A bellows separates air outside it from 0.001 mbar inside, and this part fixes its still end to a chamber lid, removably, with a helium leak below 1e-8 mbar l/s and no grease or zinc. All heights are from the floor of the lid's recess, which is 122 mm across and holds an 88 × 3 mm O-ring in a groove of 86 to 94 mm diameter, with six M5 threads, 9 mm deep, equally spaced on a 107 mm circle, the first at 47° from the x axis. On the air side the bellows, 76 mm outside and 51 mm inside, with 0.13 mm stainless diaphragms, begins at 4 mm within an 80 mm bore; on the vacuum side a moving boss of 116 mm diameter comes within 10 mm, and its 42 mm stem slides through the middle. Yearly need: 120.

The thin bellows decides the material and the neck. 316L welds to stainless diaphragms without a filler, and the part is round, so it is turned.

A 0.13 mm diaphragm would burn away before a solid flange edge melted. The weld edge is therefore a lip 0.5 mm thick and 76 mm across, standing 1.5 mm proud of a 73 mm neck. Being so thin, it lets little heat flow away into the neck.

The plate is 8 mm thick, which leaves 2 mm to the boss. M5 heads are 5 mm high and would strike the boss if they stood on the surface, so they sink into counterbores 5.5 mm deep, with 2.5 mm of metal under them. Air pushes the flange off its seat with 0.1013 × π/4 × (94² − 63.5²) = 382 N, or 64 N a screw.

The 121.7 mm rim centres the part in the recess. The 51 mm bore continues the bellows and clears the stem by 4.5 mm all round.

CAD program (build123d, mm):

```python
"""Bellows flange. z = 0 is its vacuum face and z points to the air side, so the floor of the lid's recess is at z = 8."""

from math import cos, radians, sin
from build123d import *

EDGE = 0.5
CLEAR = {4: 4.5, 5: 5.5, 6: 6.6, 16: 17.5}
COUNTERBORE = {4: (8, 7), 5: (10, 5.5), 6: (11, 6.5)}
PEDESTAL_TURN = 17
LID_RECESS_D = 122
BELLOWS_D = 76
BELLOWS_BORE = 51
LIP_T, LIP_NECK_D, LIP_NECK_H = 0.5, 73, 3  # weld lips
FOOT_T = 8
FOOT_CIRCLE = 107
BELLOWS_SCREWS = 6
FOOT_H = FOOT_T + EDGE + LIP_NECK_H + LIP_T


def circle_of(d, count, start=0):
    return [(d / 2 * cos(radians(start + 360 * i / count)), d / 2 * sin(radians(start + 360 * i / count))) for i in range(count)]


FOOT_AT = circle_of(FOOT_CIRCLE, BELLOWS_SCREWS, PEDESTAL_TURN + 180 / BELLOWS_SCREWS)


def shaft(d, z0, z1, low=EDGE, high=EDGE):
    """One diameter with a chamfer at each end; 0 leaves that end square."""
    return list(dict.fromkeys([(d - 2 * low, z0), (d, z0 + low), (d, z1 - high), (d - 2 * high, z1)]))


def bore(d, z0, z1, low=EDGE, high=EDGE):
    return [(2 * d - x, z) for x, z in shaft(d, z0, z1, low, high)]


FOOT_OUT, FOOT_IN = shaft(LID_RECESS_D - 0.3, 0, FOOT_T) + shaft(BELLOWS_D, FOOT_T, FOOT_H, 0, 0), bore(BELLOWS_BORE, 0, FOOT_H, EDGE, 0)
FOOT_NECK = (LIP_NECK_D, FOOT_T + EDGE, LIP_NECK_H)


def revolved(points, mode=Mode.ADD):
    with BuildSketch(Plane.XZ) as section:
        with BuildLine():
            Polyline([(d / 2, z) for d, z in points], close=True)
        make_face()
    revolve(section.sketch, Axis.Z, mode=mode)


def turned(outline, mode=Mode.ADD):
    revolved([(0, outline[0][1]), *outline, (0, outline[-1][1])], mode)


def bored(outline):
    turned(outline, Mode.SUBTRACT)


def grooved(from_d, *grooves):
    for d, z, w in grooves:
        revolved([(from_d, z), (d, z), (d, z + w), (from_d, z + w)], Mode.SUBTRACT)


def underneath(points, z=0):
    return Locations([Pos(x, y, z) * Rot(180, 0, 0) for x, y in points])


with BuildPart() as flange:
    turned(FOOT_OUT)
    bored(FOOT_IN)
    grooved(BELLOWS_D, FOOT_NECK)
    with underneath(FOOT_AT):
        CounterBoreHole(CLEAR[5] / 2, COUNTERBORE[5][0] / 2, COUNTERBORE[5][1])

result = flange.part
```
